All of the robot's rack steering sits on one flat plate. Datum: top face, under the rack's middle; x along the rack, y rearward.

- Frame: two cross tubes, 30 mm wide, with M6 bolts at x = ±95, y = -160.8 and 48.2.
- Gearmotor, 1.7 kg, hung underneath at (0, -27): 32 mm boss, four M5 threads on a 44 mm circle at 45 degrees. A pinion turns close above the plate, and the rack's slide passes 3 mm above it.
- Four rack guides on top, held by M5 screws at x = ±32 and ±52, y = ±23.1.
- Two limit switches underneath, held by M3 screws at (±88.4, -14.1) and (±98.7, 8.1).
- An 8 mm pin moves with the rack along y = 7 and must be stopped at 80 mm each way. It can hit with 1,390 N.

The robot is over its weight, so save what you can. Outdoors, under a shell. Three a year.

Everything here must keep its place relative to the pinion, so all holes go into one 8 mm plate of 6061-T6. It is laser cut, then drilled, countersunk and tapped, and anodised.

Eight millimetres gives nearly nine turns to the M5 guide screws without nuts below. It also makes the plate its own end stop: a slot 168 mm long lets the 8 mm pin travel 80 mm each way. At 1,390 N the pin's nominal bearing pressure is 1,390 / (8 x 8) = 22 MPa, and 28 mm of plate, with one M3 thread in it, stands behind each end of the slot.

A 32.2 mm hole centres the motor's boss. Its four screws are countersunk, because the rack's slide passes 3 mm above two of them.

The plate is 224 x 233 mm, enough to lie on both tubes. Between motor and front tube nothing is mounted, so a 166 x 96 mm window saves 0.34 kg and leaves a 29 mm bar on each side to the front bolts.

The part in CadQuery (millimetres):

```python
"""Steering plate."""

from math import cos, radians, sin, sqrt
import cadquery as cq

CLEAR = {3: 3.4, 4: 4.5, 5: 5.5, 6: 6.6, 8: 9, 10: 11}


def bolt_circle(pcd, count=4, start=45):
    return [(pcd / 2 * cos(radians(start + 360 * k / count)), pcd / 2 * sin(radians(start + 360 * k / count))) for k in range(count)]


SUNK_HEAD = 2.24  # ISO 10642: head over thread
SWITCH_HOLES = [(-11.1, 5.15), (11.1, -5.15)]  # V3 microswitch, sealed, with a potted lead
PLATE_T = 8
WHEELBASE = 550
FRONT_LEG_X = 250
AXLE_SPREAD = 66
AXLE_TUBES_Y = [end * WHEELBASE / 2 + side * AXLE_SPREAD for end in (-1, 1) for side in (-1, 1)]
DECK_BOLT_X = 95
ARM_EYE = (130, 30)
ROD_CENTRES, RACK_HOLES, RACK_TRAVEL = 190, 233, 80
RACK_Y = -WHEELBASE / 2 + ARM_EYE[0] + sqrt(ROD_CENTRES**2 - (FRONT_LEG_X + ARM_EYE[1] - RACK_HOLES / 2) ** 2)
SLIDE_SIZE = (264, 30, 10)
MODULE = 1.5
PINION_TEETH = 24
PINION_R = MODULE * PINION_TEETH / 2
PITCH_Y = -9
PINION_Y = PITCH_Y - PINION_R
STEER_BOSS = 32
STEER_PCD = 44
STOP_PIN_D = 8
STOP_PIN_Y = 7
GUIDE_X = 42
GUIDE_PLAY = 0.08
GUIDE_HOLES = [(-10, 8), (10, 8)]
STEERING_BOLTS = [(side * DECK_BOLT_X, y - RACK_Y) for y in (AXLE_TUBES_Y[1], 0) for side in (1, -1)]
LIMIT_REACH = 9.5  # from the switch's middle to the stop pin at the end of the rack's travel
LIMIT_X = RACK_TRAVEL + STOP_PIN_D / 2 + LIMIT_REACH
GUIDE_SCREWS = [
    (side * (x + hx), side * (SLIDE_SIZE[1] / 2 + GUIDE_PLAY + hy))
    for side in (1, -1)
    for x in (GUIDE_X, -GUIDE_X)
    for hx, hy in GUIDE_HOLES
]
LIMIT_SCREWS = [(side * (LIMIT_X - hy), STOP_PIN_Y - 10 + hx) for side in (1, -1) for hx, hy in SWITCH_HOLES]
MOTOR_SCREWS = [(x, y + PINION_Y) for x, y in bolt_circle(STEER_PCD)]


def rounded_block(width, height, radius, y):
    return cq.Workplane("XY").moveTo(0, y).rect(width, height).extrude(-PLATE_T).edges("|Z").fillet(radius)


def steering_plate_blank():
    front, back = STEERING_BOLTS[0][1] - 12, STEERING_BOLTS[2][1] + 12
    return (
        rounded_block(2 * DECK_BOLT_X + 34, back - front, 8, (front + back) / 2)
        .cut(rounded_block(166, 96, 12, front + 68))
        .cut(rounded_block(2 * RACK_TRAVEL + STOP_PIN_D, STOP_PIN_D + 2, 2, STOP_PIN_Y))
    )


plate = (
    cq.Workplane("XY")
    .add(steering_plate_blank().val())
    .pushPoints([(0, PINION_Y)])
    .hole(STEER_BOSS + 0.2)
    .pushPoints(STEERING_BOLTS)
    .hole(CLEAR[6])
    .pushPoints(MOTOR_SCREWS)
    .cskHole(CLEAR[5], 5 * SUNK_HEAD, 90)
)
for places, d in ((GUIDE_SCREWS, 5), (LIMIT_SCREWS, 3)):
    plate = plate.pushPoints(places).hole(d)

result = plate
```
